Task: the outer half of a toy robot's right foot. Places are (back, up from the floor), h outward from the joint with the inner half. The shared rim runs from −61 to 69 back.

Three 3 mm steel pins lie centred on the joint: ankle (12, 37), 50 long; link (30, 37), 12 long; toe roller (−38, 7), 32 long. Between the halves they carry the shin, to h 21; a link 4 mm thick; and a roller 14 mm across, 24.8 long. The shin, 50 mm long and 42 wide above the ankle, rocks ±12°.

A gearbox with 11.5 mm corner radii hangs to 2.5 mm above the floor, from −6 to 54.5 back; its two screw lugs, 15 up, reach −13.2 and 60.2, and their screw heads h 23.3. Its face is at h 21.1, with 5.5 mm studs at (42, 15) and (6.3, 15), 2.6 long.

Screws of 2.6 mm arrive at (−51, 16), h 8, and (56, 33), h 14. Outside come a glued trim and a 39 mm disc at the ankle.

Smooth floors; 50 N at the ankle; 100,000 yearly.

Everything in the foot is laid into this half before the other closes, so this half must hold the pins. Its bores are 2.96 mm for a press fit on 3 mm steel, about 4 mm deep, in bosses that end just clear of shin, link and roller.

Two sockets of 5.65 mm take the gearbox's studs and locate it without screws. The sole is cut open under gearbox and roller, because a 1.9 mm floor below a case that hangs 2.5 mm up would clear the ground by only 0.6 mm. The top is open round the shin for its 12° each way.

A pad round the roller and a skid under the heel end 2 mm above the floor. The skid catches the robot when it rocks back; the pad's front slopes to ride over small edges. Both limit it to smooth floors.

The half is moulded in ABS in one pull, with pilots of 2.1 mm for the screws. Shallow recesses locate disc and trim.

CAD program (build123d, mm):

```python
"""Right foot outer. X is back and Y up from the floor. The half is drawn above the parting face Z = 0 and mirrored at the end, so h runs toward -Z."""

import math
from functools import cache
from build123d import *

WALL = 1.9
DRAFT = 1.5
PIN_DRAFT = 0.6  # bosses, ribs and wells
PLAY = 0.2  # between moulded pieces that move
GLUE = 0.05  # bond line under a trim
CUT = Mode.SUBTRACT
PILOT, BOSS, WELL, SEAT = 2.1, 5.5, 5.4, 2.0
PIN_BORE = 3.2
PIN_GRIP = 2.96
LEAD_IN = 0.6  # of bores that are met blind
ANKLE = (12, 37)
LINK_OFFSET = 18  # of the parallel link behind the leg
LINK_FOOT = (ANKLE[0] + LINK_OFFSET, ANKLE[1])
LINK_THICK = 4
FOOT_SCREWS = [((-51, 16), 8), ((56, 33), 14)]
ANKLE_DISC = 39
ANKLE_FACE = 32
DISC_SEAT = 0.6
GROUND = 2  # under the roller's pad and the heel skid; it runs on smooth floors
HEEL_SKID = [(55.5, 8), (57.6, GROUND), (60.4, GROUND), (62.5, 8)]  # catches the robot when it rocks back
ROLLER_PAD = [(-55, 6), (-52, GROUND), (-27, GROUND), (-27, 12), (-55, 12)]  # its front slopes
WHEEL, ROLLER = (42, 15), (-38, 7)
WHEEL_WIDE = 10
ROLLER_WIDE = 24
GEARBOX_AT = -5
MODULE = 0.5
PINION_TEETH = 10
GEAR_TEETH = 36
OUTPUT_TEETH = 40
BACKLASH = 0.06
STAGE = MODULE * (PINION_TEETH + GEAR_TEETH) / 2 + BACKLASH
SECOND_X = -(MODULE * (PINION_TEETH + OUTPUT_TEETH) / 2 + BACKLASH)
MOTOR_X = SECOND_X - 2 * STAGE
CASE_FLOOR = 8.4
CASE_TOP = 24.6
CASE_WALL = 1.5
CASE_SCREWS, CASE_PEG = [(-52, 0), (15, 0)], 4.2
SHOE = [(-61, 10, 22, 15, 4, 5, 7, 9), (-59, 6.5, 29, 20, 4, 5, 11, 13), (-54, 4.6, 35, 24.5, 3, 4, 16, 17), (-44, 4, 39, 29.5, 3, 3, 20, 20), (-28, 3.5, 38, 33.5, 3, 3, 20, 18), (-6, 3.5, 37, 35.5, 3, 3, 22, 14),
        (20, 3.5, 42, 36.5, 3, 3, 27, 8), (45, 3.5, 48, 36, 3, 3, 29, 7), (61, 3.5, 47, 32, 3, 3, 27, 7), (69, 6, 41, 22, 4, 5, 20, 7)]
INSTEP = [(22, -43, 46, 28, 26, 16, 10, 8), (38, -33, 46, 26.5, 24, 15, 10, 8), (49, -24.5, 46, 25, 18, 13, 10, 8)]
HEEL = [(30, 14, 63, 28, 6, 4, 14, 12), (50, 17, 59, 28.5, 6, 4, 14, 12), (66, 29, 51, 27, 5, 4, 9, 9)]
FOOT_MOUTH = [(42, -20.5, 35, 21.8, 13, 11, 9, 8), (52, -22.3, 38, 22, 13, 11, 9, 8), (72, -27, 49.8, 23.4, 14, 11, 9, 7)]
FOOT_TRIM = [(-57.5, 39), (-57.5, 29), (-52, 23), (-41, 19.5), (-15, 18), (12, 13), (47, 16), (50, 24), (43, 34), (36, 29), (28, 19.5), (12, 15.8), (-3, 19.5), (-14, 22.5), (-34, 27.5), (-43, 34), (-45, 44)]


def tan(degrees):
    return math.tan(math.radians(degrees))


def facets(y, x0, x1, high, a0, b0, a1, b1, lean=3):
    """A row: the half section at y, x0 to x1 wide, with its corners bevelled a wide and b high."""
    return y, [(x0, 0), (x0 + (high - b0) * tan(lean), high - b0), (x0 + a0, high), (x1 - a1, high), (x1 - (high - b1) * tan(lean), high - b1), (x1, 0)]


def moved_in(net, i, j, inset):
    """Point j of row i, moved so that all facets round it move inward by inset."""
    normals = [(net[a + 1][b + 1] - net[a][b]).cross(net[a + 1][b] - net[a][b + 1]).normalized()
               for a in (i - 1, i) for b in (j - 1, j) if 0 <= a < len(net) - 1 and 0 <= b < len(net[0]) - 1]
    free = Vector(1, 0 < i < len(net) - 1, 0 < j < len(net[0]) - 1)
    move = Vector(0, inset * ((i == 0) - (i == len(net) - 1)), 0)
    for _ in range(12):
        pull = sum((n * (-inset - n.dot(move)) for n in normals), Vector()) / len(normals)
        move += Vector(pull.X * free.X, pull.Y * free.Y, pull.Z * free.Z)
    return net[i][j] + move


def section(corners, blend):
    """A half section through its corners, each blended over that length; without a blend, one flowing curve."""
    poles = [corners[0]]
    for before, corner, after in zip(corners, corners[1:], corners[2:]):
        ends = [corner + (p - corner) * min(blend / (p - corner).length, 0.36) for p in (before, after)]
        poles += [ends[0], corner, ends[1]] if blend else [corner]
    poles.append(corners[-1])
    spans = len(poles) - 2
    return Wire([Edge.make_bspline(poles, [0, 0, *range(spans + 1), spans, spans], 2), Edge.make_line(poles[-1], poles[0])])


def evened(net):
    """Rows at even steps, on curves that pass through the given rows and never overshoot them."""
    if len(net) == 2:
        return net
    steps = [max((b[j] - a[j]).length for j in (0, -1)) for a, b in zip(net, net[1:])]
    rates = [[(q - p) / h for p, q in zip(a, b)] for a, b, h in zip(net, net[1:], steps)]
    slopes = [rates[0], *([Vector(*(2 * u * v / (u + v) if u * v > 1e-12 else 0 for u, v in zip(p, q))) for p, q in zip(a, b)] for a, b in zip(rates, rates[1:])), rates[-1]]
    out, count = [], 2 * len(net)
    for i in range(count):
        s, k = i * sum(steps) / (count - 1), 0
        while k < len(steps) - 1 and s > steps[k]:
            s, k = s - steps[k], k + 1
        t, h = s / steps[k], steps[k]
        out.append([a * ((1 + 2 * t) * (1 - t) ** 2) + p * (t * (1 - t) ** 2 * h) + b * (t * t * (3 - 2 * t)) + q * (t * t * (t - 1) * h)
                    for a, b, p, q in zip(net[k], net[k + 1], slopes[k], slopes[k + 1])])
    return out


def skin(rows, side=1, inset=0.0, blend=0, creases=(), past=1.0):
    """Half a body, lofted along Y through rows and creased at the rows named. It reaches past the parting face, and its ends have draft."""
    net = [[Vector(x, y, z) for x, z in points] for y, points in rows]
    net = [[moved_in(net, i, j, inset) for j in range(len(row))] for i, row in enumerate(net)]
    middle, half, level = (rows[-1][0] + rows[0][0]) / 2, (rows[-1][0] - rows[0][0]) / 2, -(past + inset / 4)

    def wire(row):
        ends = [row[a] + (row[b] - row[a]) * (level / row[b].Z) for a, b in ((0, 1), (-1, -2))]
        return section([Vector(p.X, p.Y - (p.Y - middle) / half * p.Z * tan(DRAFT), p.Z * side) for p in (ends[0], *row[1:-1], ends[1])], blend)

    stops = [0, *(k for k, row in enumerate(rows) if row[0] in creases), len(rows) - 1]
    runs = [[wire(row) for row in evened(net[a:b + 1])] for a, b in zip(stops, stops[1:])]
    flanks = [max((f for f in Solid.make_loft(run, ruled=len(run) == 2).faces() if len(f.edges()) == 4), key=lambda f: f.position_at(0.5, 0.5).Z * side) for run in runs]
    caps = [runs[0][0], runs[-1][-1]]
    rim = [e for f in flanks for e in f.edges() if abs((e @ 0.5).Z - level * side) < 1e-3]
    floor = Face(Wire([*rim, *(w.edges().filter_by(GeomType.LINE)[0] for w in caps)]))
    return Solid(Shell([*flanks, floor, *map(Face, caps)])).fix()


def outline(points, radius=0, grow=0.0, z=0.0):
    """A closed outline at height z, grown all round, with its corners rounded; a point may bring its own radius."""
    corners = [Vector(p[0], p[1], z) for p in points]
    turn = math.copysign(1, sum(a.cross(b).Z for a, b in zip(corners, corners[1:] + corners[:1])))
    pieces = []
    for k, corner in enumerate(corners):
        a, b = (corner - corners[k - 1]).normalized(), (corners[(k + 1) % len(corners)] - corner).normalized()
        out_a, out_b = (Vector(d.Y, -d.X) * turn for d in (a, b))
        mitre, convex = (out_a + out_b) / (1 + a.dot(b)), math.copysign(1, a.cross(b).Z * turn)
        r = points[k][2] if len(points[k]) > 2 else radius
        r = max(r + grow * convex, 0.1) if r else 0
        centre = corner + mitre * (grow - r * convex)
        pieces.append([centre + d * r * convex for d in (out_a, mitre.normalized(), out_b)])
    edges = []
    for piece, following in zip(pieces, pieces[1:] + pieces[:1]):
        edges += [Edge.make_three_point_arc(*piece)] if (piece[0] - piece[2]).length > 1e-6 else []
        edges.append(Edge.make_line(piece[2], following[0]))
    return Wire(edges)


def prism(points, z0, z1, radius=0, draft=0.0, grow=0.0):
    """An outline extruded from z0 to z1; it narrows on the way by the draft."""
    start = outline(points, radius, grow, z0)
    if not draft:
        return Solid.extrude(Face(start), (0, 0, z1 - z0))
    return Solid.make_loft([start, outline(points, radius, grow - abs(z1 - z0) * tan(draft), z1)], ruled=True)


def box(x0, x1, y0, y1, z0, z1, radius=0, draft=0.0, grow=0.0):
    return prism([(x0, y0), (x1, y0), (x1, y1), (x0, y1)], z0, z1, radius, draft, grow)


def post(at, d, z0, z1, draft=0.0):
    """A round post, d across at z0, that narrows toward z1 by the draft."""
    plane, high = Plane((*at, z0), x_dir=(0.6, 0.8, 0), z_dir=(0, 0, z1 - z0)), abs(z1 - z0)
    return Solid.make_cone(d / 2, d / 2 - high * tan(draft), high, plane) if draft else Solid.make_cylinder(d / 2, high, plane)


def turned(profile, at=(0, 0), along="Z", side=1):
    """A profile of (radius, height) revolved about an axis through at. Along X or Y the axis lies in the parting face, and the seam on the far side."""
    axis, seam = {"X": ((1, 0, 0), (0, 0, -side)), "Y": ((0, 1, 0), (0, 0, -side)), "Z": ((0, 0, side), (0.6, 0.8, 0))}[along]
    points = [Vector(*at) + Vector(seam) * r + Vector(axis) * h for r, h in profile]
    return Solid.revolve(Face(Wire.make_polygon(points)), 360, Axis((*at, 0), axis))


def barrel(at, radius, high, bevel, side, inset=0.0, past=2.5):
    """A drum on the parting face with a bevelled edge."""
    r, h, b = radius - inset, high - inset, bevel - 0.6 * inset
    return turned([(0, -past - inset / 4), (r + (h - b + past) * tan(DRAFT), -past - inset / 4), (r, h - b), (r - b, h), (0, h)], at, "Z", side)


def beyond(side, z=0.0):
    """All that lies on the other side of the parting face."""
    return box(-500, 500, -500, 500, z, z - 200 * side)


def union(*solids):
    return solids[0].fuse(*solids[1:]) if solids[1:] else solids[0]


def boss(at, side, tip=0.0, bore=PILOT, d=BOSS, seat=0.0, ledge=0.25, lead=0.25):
    """A tube that stands on the shell's inside and ends at tip above the parting face, with a lead-in. A seat is straight and ends on a ledge; the rest has draft."""
    r, lean = bore / 2, 60 * tan(PIN_DRAFT)
    deep = [(r - ledge - lean, tip + 60), (r - ledge, tip + seat), (r, tip + seat)] if seat else [(r - lean, tip + 60)]
    return turned([(r + lead, tip), (d / 2 - 0.2, tip), (d / 2, tip + 0.2), (d / 2 + lean, tip + 60), *deep, (r, tip + lead)], at, "Z", side)


def pillar(at, side, tip=0.0):
    """The body of a screw well. It meets a boss at tip, and its skirt centres that boss."""
    r = WELL / 2 + 1.4
    return turned([(1.4, tip), (BOSS / 2 + 0.08, tip), (BOSS / 2 + 0.25, tip - 1.2), (r, tip - 1.2), (r + 80 * tan(PIN_DRAFT), tip + 80), (0, tip + 80), (0, tip + SEAT + 1), (1.4, tip + SEAT + 1)], at, "Z", side)


def screwed(screws, side, entered):
    """Screw wells in the half that the screws enter, and bosses in the other."""
    return [pillar(p, side, -meet) if entered else boss(p, side, meet) for p, meet in screws]


def wells(screws, side):
    return [post(p, WELL, (SEAT - meet) * side, (85 - meet) * side, -PIN_DRAFT) for p, meet in screws]


def hollow(form, room, side, inside):
    """The half shell between form and room, with all that stands inside it."""
    over = [f & beyond(side) for f in inside if min(v.Z * side for v in f.vertices()) < -0.01]
    return union(form.cut(beyond(side)).cut(room.cut(*inside)), *over)


def faceted(rows):
    return [facets(*row) for row in rows]


def disc_seat(at, d, face, side, inset=0.0):
    """The shallow recess that locates a blue disc."""
    return post(at, d + 0.2 + 2 * inset, (face - DISC_SEAT - inset) * side, 60 * side, -DRAFT)


@cache
def shoe(inset=0.0, side=1):
    return skin([facets(*row, lean=4) for row in SHOE], side, inset, 12).mirror(Plane((0, 0, 0), z_dir=(1, -1, 0)))


@cache
def foot_form(inset=0.0):
    skid = prism(ROLLER_PAD, -3 - inset / 4, 18.4 - inset, draft=DRAFT, grow=-inset)
    return union(shoe(inset), skin(faceted(INSTEP), 1, inset, 4, (37,), 1.6), skin(faceted(HEEL), 1, inset, 8, (), 2.2), skid,
                 barrel(ANKLE, ANKLE_DISC / 2 + 1.4, ANKLE_FACE, 0.8 + 0.6 * inset, 1, inset, 3.6)).cut(disc_seat(ANKLE, ANKLE_DISC, ANKLE_FACE, 1, inset))


def foot_notches(outer):
    """The mouth for the shin, and the windows for roller, wheel, motor and gear case."""
    below = lambda y0, y1, high: box(y0, y1, -2, 8, -1, high, draft=DRAFT)
    drive = [below(-4.5, 53, 22)] if outer else [below(29, 55, 11.5), below(-3, 15.5, 24.5)]
    return [skin(faceted(FOOT_MOUTH), 1, 0, 4, (52,), 5), below(ROLLER[0] - 7.6, ROLLER[0] + 7.6, ROLLER_WIDE / 2 + 0.8), *drive]


@cache
def foot_half(outer):
    """Drawn above the parting face. The three pins are pressed into the outer half, and the inner half finds them by its lead-ins."""
    pins = [(ANKLE, 21.2, 7, 4), (LINK_FOOT, LINK_THICK / 2 + PLAY, 9, 4), (ROLLER, ROLLER_WIDE / 2 + 0.7, 6.4, 3.5)]
    bore, lead = (PIN_GRIP, 0.3) if outer else (PIN_BORE, LEAD_IN)
    inside = [*screwed(FOOT_SCREWS, 1, not outer), *(boss(at, 1, tip, bore, d, seat, lead=lead) for at, tip, d, seat in pins)]
    if outer:  # the gearbox lies between these sockets
        inside += [boss((WHEEL[0] + x, WHEEL[1]), 1, GEARBOX_AT + CASE_TOP + CASE_WALL + GLUE, BOSS + 0.15, 8.6, 3) for x in (0, MOTOR_X)]
    else:
        inside += [boss(WHEEL, 1, WHEEL_WIDE / 2 + 0.6 - GEARBOX_AT, PIN_BORE, 6.4, 5.5, lead=lead),
                   boss((WHEEL[0] + CASE_SCREWS[0][0], WHEEL[1]), 1, WALL - GEARBOX_AT - CASE_FLOOR, CASE_PEG + 0.15, 7.6, 3.3, lead=lead)]
    with BuildPart() as foot:
        add(hollow(foot_form().fuse(prism(HEEL_SKID, -0.5, 14, draft=PIN_DRAFT)), foot_form(WALL), 1, inside))
        add(foot_notches(outer), mode=CUT)
        add(trim_seat(), mode=CUT)
        if not outer:
            add(wells(FOOT_SCREWS, 1), mode=CUT)
    return foot.part


@cache
def trim_seat():
    return prism(FOOT_TRIM, -0.5, 50, 2, grow=0.1).cut(shoe(0.65))


shape = foot_half(True)
about = Plane.XY

with BuildPart() as other:
    add(shape)
    mirror(about=about, mode=Mode.REPLACE)

result = other.part
```
